In a lifting head two axes turn on the same kind of spindle, each in a hub 80 mm across. Heights count from the hub's open face. Two taper roller bearings, 35 x 62 x 18, lie from -26 to -8 and from -100 to -82 mm, and a 9 mm wide M35 x 1.5 locknut sets their preload from below. A lip seal for 42 mm runs between -7 and 0. Above sits a 5 mm disc with a 30 mm bore and the part it turns, held by four M10 screws on a 50 mm square. Fixed pieces beside the hub rise to 12 mm and leave a circle of 93 mm free. Two 6 mm hoses must pass through the axis. The worse axis bends the spindle with 0.8 kN m. The need is 200 a year.

The bending peaks at the upper bearing, where the spindle is 35 mm thick and hollow. The hoses lie side by side and need about 14 mm, so the bore is 16. That section has 4,025 mm³, and 0.8 kN m gives 199 MPa: a case for 42CrMo4.

The spindle is turned from bar in one piece with its flange, so no weld or press fit carries the moment. The bearing seat is ground 0.02 mm over size. It ends at a shoulder at -8 mm, where the 42 mm seal track begins. At the lower end 15 mm of M35 x 1.5 take the locknut.

The flange is 90 mm across and lies between 2 and 14 mm, so it turns inside the free circle and lifts the disc 2 mm clear of the fixed pieces. It has four tapped M10 holes. A 10 mm long pilot centres the disc and the part on top.

The part in FreeCAD (millimetres):

```python
"""Spindle. Hollow for the vacuum hoses; its end is M35 x 1.5 for a KMK7 locknut"""

import FreeCAD as App
import Part
from FreeCAD import Vector

PLAY = 0.05  # comes off every pin that runs or slides in
SEAT = 0.02  # goes onto the seat that a taper bearing is pressed onto, m5
EDGE = 0.5  # lead-in chamfer
HEAD_BEARING = (35, 62, 18)
BEARING_Z = (-26, -100)
SEAL_D = 42
SPINDLE_END = -112
SPINDLE_BORE = 16
SPINDLE_THREAD = 15
SPINDLE_FLANGE_D, SPINDLE_FLANGE_Z, PILOT_D, PILOT_L, SPINDLE_SCREW = 90, (2, 14), 30, 10, 25


def section(*corners):
    """The half section (r, z) of a round piece, ready to revolve about z; a third number chamfers the corner."""
    points = []
    for before, corner, after in zip(corners[-1:] + corners[:-1], corners, corners[1:] + corners[:1]):
        at = Vector(corner[0], 0, corner[1])
        if len(corner) > 2:
            for other in (before, after):
                points.append(at + (Vector(other[0], 0, other[1]) - at).normalize() * corner[2])
        else:
            points.append(at)
    return Part.Face(Part.makePolygon(points + points[:1]))


def corners(x, y):
    return [(i * x, j * y) for j in (-1, 1) for i in (-1, 1)]


(under, over), r, bore = SPINDLE_FLANGE_Z, HEAD_BEARING[0] / 2, SPINDLE_BORE / 2
shoulder, pilot = BEARING_Z[0] + HEAD_BEARING[2], (PILOT_D - PLAY) / 2
spindle = section((bore, SPINDLE_END, EDGE), (r, SPINDLE_END, 1.2), (r, SPINDLE_END + SPINDLE_THREAD),
                  (r + SEAT / 2, SPINDLE_END + SPINDLE_THREAD), (r + SEAT / 2, shoulder), (SEAL_D / 2, shoulder, 1), (SEAL_D / 2, under),
                  (SPINDLE_FLANGE_D / 2, under, EDGE), (SPINDLE_FLANGE_D / 2, over, EDGE), (pilot, over), (pilot, over + PILOT_L, 1),
                  (bore, over + PILOT_L, EDGE)).revolve(Vector(0, 0, 0), Vector(0, 0, 1), 360)
holes = [Part.makeCylinder(10 / 2, over - under + 2, Vector(x, y, under - 1))
         for x, y in corners(SPINDLE_SCREW, SPINDLE_SCREW)]
spindle = spindle.cut(holes)

result = spindle
Part.show(result)
```
